Closes a moulded fibre cassette after its fibres are laid, and keeps two connector adapters in their seats.
- Datum: the cassette's front face, mid-width, middle of its ports; y runs back, z up.
- Tray rim: 86.4 wide, y 1.6 to 123, rear corners R6. It lies at z 11.4 as far as y 90, then falls straight to z 5.1 at the tail.
- Tray side walls: inner faces at x ±41.8 at the rim, 1.4 thick, with windows 10.3 wide at y 46 and 110, from z −5.5 to −2.35.
- Adapters: tops at z 4.9, in seats at the tail that are open above.
- The closed cassette slides through openings that allow nothing above z 13.1.
- Fitted by hand, without tools or loose fasteners. UL 94 V-0. 192,000 a year.

Snap hooks moulded in one piece with the lid avoid any fastener. The material is V-0 PC-ABS, and the skin is 1.4 mm thick, so its top is at z 12.8, inside the 13.1 allowed.

The skin follows the rim, flat and then sloping down to the tail. There its underside comes within about 0.2 mm of the adapters and keeps them seated. The slope also leads the cassette into its openings.

Four hooks, 10 wide, drop inside the walls and catch in the windows with 0.15 mm of play. Their barbs stand out 0.8 mm. The front hooks are 1.4 mm thick at the root and flex over 13.9 mm, so the strain on closing is about 1.5 × 1.4 × 0.8 / 13.9² = 0.9%. The rear two hang from the slope and flex over only 10.1 mm, so theirs is about 1.5 × 1.3 × 0.8 / 10.1² = 1.5%.

A notch in the skin above each barb lets a blade of the mould reach down and form its catching face. The mould then opens straight, without slides.

The model, in CadQuery:

```python
"""Cassette lid. It drops on last, over the plugged and coiled fibres, and keeps the MPO adapters in their seats."""

import cadquery as cq

WALL = 1.4
TRAY_W = 86.4
TRAY_END = 123
TRAY_RIM = 11.4
TAIL_R = 6
LID_RAMP = (33, 6.3)
LID_FRONT = 1.6
HOOK_X, HOOK_YS, HOOK_W, HOOK_Z, HOOK_BARB, HOOK_NOSE = 41.6, (46, 110), 10, -2.5, 0.8, 3
HOOKS = [(y, turn) for y in HOOK_YS for turn in (0, 180)]


def under_rim(rise=0):
    """All that lies under the tray's rim, or under a skin so far above it."""
    rim, ramp = TRAY_RIM + rise, TRAY_END - LID_RAMP[0]
    tail, far = rim - LID_RAMP[1], 2 * TRAY_END
    return (
        cq.Workplane("YZ")
        .polyline([(-far, -far), (far, -far), (far, tail), (TRAY_END, tail), (ramp, rim), (-far, rim)])
        .close()
        .extrude(far, both=True)
    )


top, root, tip = TRAY_RIM + WALL, HOOK_X - 0.2, HOOK_Z - HOOK_NOSE
notch = cq.Workplane("XY").box(TRAY_W - root, HOOK_W, top, centered=(False, True, False)).translate((root, 0, 0))
hook = (
    cq.Workplane("XZ")
    .polyline([(root, top), (root - WALL, top), (HOOK_X - 1.1, tip), (HOOK_X - 0.2, tip), (HOOK_X + HOOK_BARB, HOOK_Z - 0.6),
               (HOOK_X + HOOK_BARB, HOOK_Z), (HOOK_X, HOOK_Z)])
    .close()
    .extrude(HOOK_W / 2, both=True)
)

lid = (
    cq.Workplane("XY")
    .box(TRAY_W, TRAY_END - LID_FRONT, top, centered=(True, False, False))
    .translate((0, LID_FRONT, 0))
    .edges("|Z").edges(">Y").fillet(TAIL_R)
    .cut(under_rim())
)
# Hooks, each under the notch that moulds its barb
for y, turn in HOOKS:
    lid = lid.cut(notch.rotate((0, 0, 0), (0, 0, 1), turn).translate((0, y, 0)))
    lid = lid.union(hook.rotate((0, 0, 0), (0, 0, 1), turn).translate((0, y, 0)))

result = lid.intersect(under_rim(WALL))
```
